Thin side panels rattle in the wide slots of a delivery robot's aluminium frame. A liner is needed for the panels' long edges.

- The slot is 8.2 mm wide at its mouth and 7.5 mm deep, and runs 1,040 mm between two posts.
- The panel is a 1.5 mm plastic sheet. Its edge reaches 6.3 mm into the slot and must stand in the middle.
- The liner is pushed on the sheet first; the two then slide along the slot together.
- The posts carry the same kind of liner, which stands up to 0.6 mm proud of their faces at the corners.
- It hides the slot's edges from view.
- Indoors, 5 to 35 °C, with no load but the panel's own.
- Sixteen lengths a year.

This is a stock item by nature: one constant section in PP, cut to length. PP bends enough for thin lips to grip.

The channel is 7.6 mm wide and 7.4 mm deep, 0.6 and 0.1 mm less than the slot. Its walls are 0.6 mm, which leaves 6.8 mm inside for the sheet's 6.3 mm.

Two lips close the mouth to 1.1 mm. The 1.5 mm sheet pushes each aside by 0.2 mm, so they hold it in the middle, and their bevelled outer edges guide it in. The lips take the thin walls with them: with the sheet in, the channel is 7.6 + 2 x 0.2 = 8 mm wide at the slot's 8.2 mm mouth, so the two slide in together with 0.1 mm to spare on each side. A channel 8 mm wide when empty would spread to 8.4 mm and jam. Wings 10 mm across lie on the profile's face, cover the slot's edges and stop the strip from sinking.

The length is 1,038 mm. The 1 mm left at each end clears the 0.6 mm by which the posts' liners stand proud. Over 30 K the strip outgrows the frame by about 4 mm, which is more than that room; whether it then buckles in its slot is to be tested.

The part in build123d (millimetres):

```python
"""Long strip."""

from build123d import *

SLOT = 8.2
CLEAR_Y = 1040
PANEL_T = 1.5
STRIP_WALL, STRIP_DEPTH, STRIP_W, STRIP_GRIP, STRIP_SHORT = 0.6, 7.4, 10, 0.2, 2


def strip_outline():
    """A channel that fills the slot once the panel has spread it: its wings lie on the profile's face (y = 0) and their lips grip the panel."""
    side, wall, lip = SLOT / 2 - 0.1 - STRIP_GRIP, STRIP_WALL, PANEL_T / 2 - STRIP_GRIP
    half = [(side, STRIP_DEPTH), (side, 0), (STRIP_W / 2, 0), (STRIP_W / 2, -wall), (lip + 0.4, -wall), (lip, -wall / 2), (lip, 0), (side - wall, 0), (side - wall, STRIP_DEPTH - wall)]
    return half + [(-x, y) for x, y in reversed(half)]


opening = CLEAR_Y

with BuildPart() as strip:
    with BuildSketch():
        Polygon(*strip_outline(), align=None)
    extrude(amount=(opening - STRIP_SHORT) / 2, both=True)

result = strip.part
```
